One casting ladle in each of 200 robots a year hangs and tilts on this hub, which is welded into a 10 mm stainless ear plate with a 42.3 mm hole and slides onto the end of a shaft. From the shaft's shoulder, which is level with the plate's inner face, the seat is 24.93 mm in diameter and 30 mm long, with an 8 mm wide key from 4 to 26 mm that stands 3 mm proud; beyond it are an M16 thread and a 40 mm washer. The full ladle weighs 14 kg and asks at most 41 N m, though the drive can give 120 N m if it jams, and after months beside molten aluminium a fitter must still get the ladle off with hand tools.

The hub is 32 mm long, 2 mm more than the seat, so the washer presses it to the shoulder before it can reach the shaft. A 42 mm spigot, 10 mm long, fills the plate's hole, and the 50 mm body behind it forms a shoulder that squares the hub for welding. It is 304, to weld to the plate.

Welding pulls the bore, so the 25 H7 bore is reamed afterwards. Its 0.07 mm of play on the seat leaves room for anti-seize paste. For a hub that still sticks, two M6 threads on a 38 mm circle take a puller. They lie at right angles to the keyway, and mostly under the washer in service.

The key bears on about 14 × 3 mm. At 41 N m that is 41,000 / 12.5 / 42 = 78 MPa. A jam at 120 N m would give 229 MPa and could mark the keyway. I accept that in a ladle that wears out anyway.

It is turned from bar, and the keyway is broached.

CAD program (build123d, mm):

```python
"""Ladle hub."""

import math
from typing import NamedTuple
from build123d import *

SHORT_LEAD = 0.5
PITCH = {3: 0.5, 4: 0.7, 5: 0.8, 6: 1, 8: 1.25, 10: 1.5, 12: 1.75, 16: 2, 20: 2.5}
KEYS = {19: (6, 6, 3.5, 22), 25: (8, 7, 4, 22), 32: (10, 8, 5, 40)}  # DIN 6885 by shaft: width, height, depth in the shaft, length
HUB_D = 50
HUB_SPIGOT = 42
HUB_L = 32
HUB_BORE = 25
PULLER_CIRCLE = 38  # two M6 in the hub's end draw a worn ladle off
EAR_T = 10
X, Y, Z = Vector(1, 0, 0), Vector(0, 1, 0), Vector(0, 0, 1)


def facing(way, x=0, y=0, z=0):
    """The plane through a point that looks along way. Its x is the piece's x, or y where it looks along x."""
    return Plane((x, y, z), x_dir=Y if abs(way.X) > 0.5 else X, z_dir=way)


def level(z):
    return facing(Z, z=z)


def polar(r, angle):
    return r * math.cos(math.radians(angle)), r * math.sin(math.radians(angle))


def ring(d, count, start=None):
    """Points evenly spaced on a circle, straddling its x axis unless start says otherwise."""
    return [polar(d / 2, (180 / count if start is None else start) + k * 360 / count) for k in range(count)]


def corners(w, h, x=0, y=0):
    return [(x + sx * w / 2, y + sy * h / 2) for sx, sy in ((-1, -1), (1, -1), (1, 1), (-1, 1))]


def rect(w, h, r=0, x=0, y=0):
    return [(*p, r) for p in corners(w, h, x, y)]


def span(x0, x1, y0, y1, r=0):
    return rect(abs(x1 - x0), abs(y1 - y0), r, (x0 + x1) / 2, (y0 + y1) / 2)


def sketch(plane, points):
    """A face inside the corners (x, y) or (x, y, radius)."""
    points = [p for k, p in enumerate(points) if p[:2] != points[k - 1][:2]]
    if sum(a[0] * b[1] - a[1] * b[0] for a, b in zip(points, [*points[1:], points[0]])) < 0:
        points = points[::-1]
    spots, edges, turns = [Vector(p[0], p[1]) for p in points], [], []
    for k, here in enumerate(spots):
        r = points[k][2] if len(points[k]) > 2 else 0
        back, on = (spots[k - 1] - here).normalized(), (spots[(k + 1) % len(spots)] - here).normalized()
        half = math.radians(back.get_angle(on)) / 2
        turns.append((here + back * (r / math.tan(half)), here + (back + on).normalized() * (r / math.sin(half) - r), here + on * (r / math.tan(half))) if r else (here, None, here))
    for k, (start, middle, end) in enumerate(turns):
        if (start - turns[k - 1][2]).length > 1e-5:
            edges.append(Edge.make_line(turns[k - 1][2], start))
        if middle is not None:
            edges.append(Edge.make_three_point_arc(start, middle, end))
    face = Face(Wire(edges))
    return plane * (face if face.normal_at().Z > 0 else -face)


def spun(profile, plane=Plane.XY):
    """The solid that the corners (radius, height) sweep about the plane's normal."""
    return plane * Solid.revolve(sketch(Plane.XZ, profile), 360, Axis.Z)


def slab(plane, points, height, draft=0, edge=0, bevel=0):
    """An outline raised (or sunk) by height, with draft, and its far edge rounded or bevelled."""
    face = sketch(plane, points)
    if draft:
        solid = Solid.extrude_taper(face if height > 0 else -face, plane.z_dir * height, draft)
    else:
        solid = Solid.extrude(face, plane.z_dir * height)
    far = solid.faces().sort_by(Axis(plane.origin, plane.z_dir * height))[-1].edges()
    return solid.fillet(edge, far) if edge else solid.chamfer(bevel, None, far) if bevel else solid


class Drilled(NamedTuple):
    at: Vector
    along: Vector
    d: float
    depth: float  # to the drill's tip
    tap: int = 0
    thread: float = 0
    reamed: bool = False
    pitch: float = 0


def tapped(plane, points, m, thread, pitch=0, depth=0):
    step = pitch or PITCH[m]
    return [Drilled(plane.from_local_coords(p), -plane.z_dir, round(m - step + 0.001, 1), depth or round(thread + 2 * step + 0.3 * m), m, thread, pitch=pitch) for p in points]


def bores(holes):
    """What the holes take away: threads at their major diameter, and the point of a 118 degree drill."""
    cuts = []
    for h in holes:
        mouth = [(h.tap / 2, 0), (h.tap / 2, h.thread), (h.d / 2, h.thread)] if h.tap else [(h.d / 2, 0)]
        cuts.append(spun([(0, 0), *mouth, (h.d / 2, h.depth - 0.3 * h.d), (0, h.depth)], Plane(h.at, z_dir=h.along)))
    return cuts


TOP = Plane.XY


def revolved(profile, holes=()):
    with BuildPart() as piece:
        revolve(sketch(Plane.XZ, profile), Axis.Z)
        if holes:
            add(bores(holes), mode=Mode.SUBTRACT)
    return piece.part


def keyway(plane, bore, z0, z1):
    width, height, sunk, _ = KEYS[bore]
    return slab(plane.offset(z0), span(0, bore / 2 + height - sunk + 0.3, -width / 2, width / 2), z1 - z0)


def hub_profile(bore):
    return [(HUB_BORE / 2 + SHORT_LEAD, 0), (HUB_SPIGOT / 2 - 0.5, 0), (HUB_SPIGOT / 2, 0.5), (HUB_SPIGOT / 2, EAR_T), (HUB_D / 2, EAR_T), (HUB_D / 2, HUB_L - 1), (HUB_D / 2 - 1, HUB_L), (bore / 2, HUB_L),
            (bore / 2, SHORT_LEAD + (HUB_BORE - bore) / 2)]


def puller_holes():
    return tapped(level(HUB_L), ring(PULLER_CIRCLE, 2), 6, 12)


with BuildPart() as hub:
    add(revolved(hub_profile(HUB_BORE), puller_holes()))
    add(keyway(TOP, HUB_BORE, 0, HUB_L), mode=Mode.SUBTRACT)

result = hub.part
```
